- Keeps the rear eye of a small actuator in the middle of a narrow sheet-metal housing.
- The housing's walls are 63 mm apart inside. A round bar, 12 mm in diameter, runs straight across between them.
- The actuator's eye swings on this bar. It is 10 mm wide and 21 mm across.
- One spacer goes on each side of the eye. Leave 0.5 mm of play on each side so that the eye turns freely.
- The bar takes the actuator's force; the spacer sees only light side contact.
- Damp surroundings, no lubrication.
- 40 a year.

Only the length matters here: (63 − 10) / 2 − 0.5 = 26 mm. The same length on both sides centres the eye.

Since the bar carries the load, a piece of stock tube is enough. I take 16 mm aluminium tube with a 1.5 mm wall. Its 13 mm bore slides over the 12 mm bar with room for an anodised surface and some dirt. Its outside stays within the eye's 21 mm, so the whole end of the tube faces the eye.

The tube is bought anodised and sawn to length, with no turning or drilling. The 0.5 mm of play also absorbs the saw's tolerance. Grooves and rings on the bar would do the same job, but they would need machining and would weaken the bar where it bends most.

The model, in build123d:

```python
"""Carrier spacer."""

from build123d import *

END_PLAY = 0.5
FORE_IN = 89
ACTUATOR_EYE = 10
ACTUATOR_X = -18
CARRIER_IN = 63
CUT = Mode.SUBTRACT
ANCHOR_SPACERS = {"tail": FORE_IN + ACTUATOR_X, "head": FORE_IN - ACTUATOR_X, "carrier": CARRIER_IN / 2}  # from the wall to the actuator's middle
SPACER_D, SPACER_WALL = 16, 1.5
place = "carrier"

with BuildPart() as spacer:
    with BuildSketch():
        Circle(SPACER_D / 2)
        Circle(SPACER_D / 2 - SPACER_WALL, mode=CUT)
    extrude(amount=ANCHOR_SPACERS[place] - ACTUATOR_EYE / 2 - END_PLAY)

result = spacer.part
```
